The undriven end of a tilting beam needs a journal that also lets five cables and hoses, 5 to 10 mm thick, through along its axis. All distances run outwards from the beam's end face, which has a 50 mm bore, six M8 threads on a 76 mm circle and an 8 mm dowel at 38 mm radius between two of them. A 40 x 68 x 15 mm ball bearing begins at 37 mm, behind a cover with a 49 mm hole, in a block that ends at 83 mm. The bearing may slide in its block but not on the journal; the load is 1 kN with the lift braking at 10 m/s², the tilt is a slow quarter turn, and ten are made a year.

The load is small, so the cables decide the inside and the bearing the outside. I turn the part from 42CrMo4 in two chuckings, then drill the flange.

A 28 mm bore runs right through and takes a plastic bush at each mouth. It leaves 6 mm of wall under the bearing and 4.75 mm at the circlip groove.

At the beam, a 6 mm long pilot centres the 100 x 14 mm flange. Its M8 heads are sunk 8 mm and lie flush. A 48 mm collar passes the cover's hole with 0.5 mm all round and ends at 37 mm as the bearing's shoulder. The seat is 0.01 mm over 40 mm for a light press, and a circlip groove at 52 mm locks the inner ring.

Beyond the seat the neck drops to 39 mm, so the bearing slides on freely. It ends at 83 mm, level with the block, where the cables come out.

CAD program (CadQuery, mm):

```python
"""Idle trunnion."""

import cadquery as cq

SKIM = 1  # milled off a plate's seat after welding
LEAD_IN = 0.8  # chamfer on turned edges and bore mouths
SLIP = 0.03
TIGHT = 0.01  # added to a shaft under a pressed bearing ring (k5)
DOWEL_D = 8
CLEAR = {3: 3.4, 4: 4.5, 5: 5.5, 6: 6.6, 8: 9, 10: 11, 12: 13.5, 16: 17.5}
SINK = {4: 8, 5: 10, 6: 11, 8: 14, 10: 18}  # counterbores for socket heads
BLOCK_X = 250
BLOCK_T = 50
TILT_BEARING = (40, 68, 15)
BEARING_SPIGOT = 3
BEARING_FLOAT = 1  # the bearing's room to slide in its block, each way
BEAM_L = 412
END_PLATE_T = 12 - SKIM
BEAM_END = BEAM_L / 2 + END_PLATE_T
TRUNNION_FLANGE_D, TRUNNION_FLANGE_T, TRUNNION_PILOT, TRUNNION_PILOT_L, TRUNNION_PCD = 100, 14, 50, 6, 76
TRUNNION_COLLAR, TRUNNION_SEAT_L, TRUNNION_NECK, TRUNNION_BORE = 48, 22, 39, 28
BEARING_X = BLOCK_X + BEARING_SPIGOT + BEARING_FLOAT
CIRCLIP_GROOVE = (37.5, 1.85)  # DIN 471 for a shaft of 40

IDLE_END = BLOCK_X + BLOCK_T - BEAM_END
COLLAR_END = BEARING_X - BEAM_END
SEAT_END, GROOVE_Z = COLLAR_END + TRUNNION_SEAT_L, COLLAR_END + TILT_BEARING[2]

pilot_r = (TRUNNION_PILOT - SLIP) / 2
flange_r = TRUNNION_FLANGE_D / 2
collar_r = TRUNNION_COLLAR / 2
seat_r = (TILT_BEARING[0] + TIGHT) / 2
neck_r = TRUNNION_NECK / 2
bore_r = TRUNNION_BORE / 2
seat_edge = (seat_r - neck_r) / 3  # the step down to the neck is too low for a full lead-in

# Corners (radius, z) of the turned piece
IDLE_TRUNNION = [
    (bore_r + LEAD_IN, -TRUNNION_PILOT_L),
    (pilot_r - LEAD_IN, -TRUNNION_PILOT_L),
    (pilot_r, -TRUNNION_PILOT_L + LEAD_IN),
    (pilot_r, 0),
    (flange_r - LEAD_IN, 0),
    (flange_r, LEAD_IN),
    (flange_r, TRUNNION_FLANGE_T - LEAD_IN),
    (flange_r - LEAD_IN, TRUNNION_FLANGE_T),
    (collar_r, TRUNNION_FLANGE_T),
    (collar_r, COLLAR_END - LEAD_IN),
    (collar_r - LEAD_IN, COLLAR_END),
    (seat_r, COLLAR_END),
    (seat_r, SEAT_END - seat_edge),
    (seat_r - seat_edge, SEAT_END),
    (neck_r, SEAT_END),
    (neck_r, IDLE_END - LEAD_IN),
    (neck_r - LEAD_IN, IDLE_END),
    (bore_r + LEAD_IN, IDLE_END),
    (bore_r, IDLE_END - LEAD_IN),
    (bore_r, -TRUNNION_PILOT_L + LEAD_IN),
]

groove, width = CIRCLIP_GROOVE
circlip = cq.Workplane("XY", origin=(0, 0, GROOVE_Z)).circle(groove).circle(groove / 2).extrude(width)
flange_top = cq.Workplane("XY", origin=(0, 0, TRUNNION_FLANGE_T))

shaft = (
    cq.Workplane("XZ")
    .polyline(IDLE_TRUNNION)
    .close()
    .revolve(360, (0, 0, 0), (0, 1, 0))
    .cut(circlip)
    .copyWorkplane(flange_top)
    .polarArray(TRUNNION_PCD / 2, 0, 360, 6)
    .cboreHole(CLEAR[8], SINK[8], 8, TRUNNION_FLANGE_T)
    .copyWorkplane(flange_top)
    .pushPoints([(0, TRUNNION_PCD / 2)])
    .hole(DOWEL_D, TRUNNION_FLANGE_T)
)

result = shaft
```
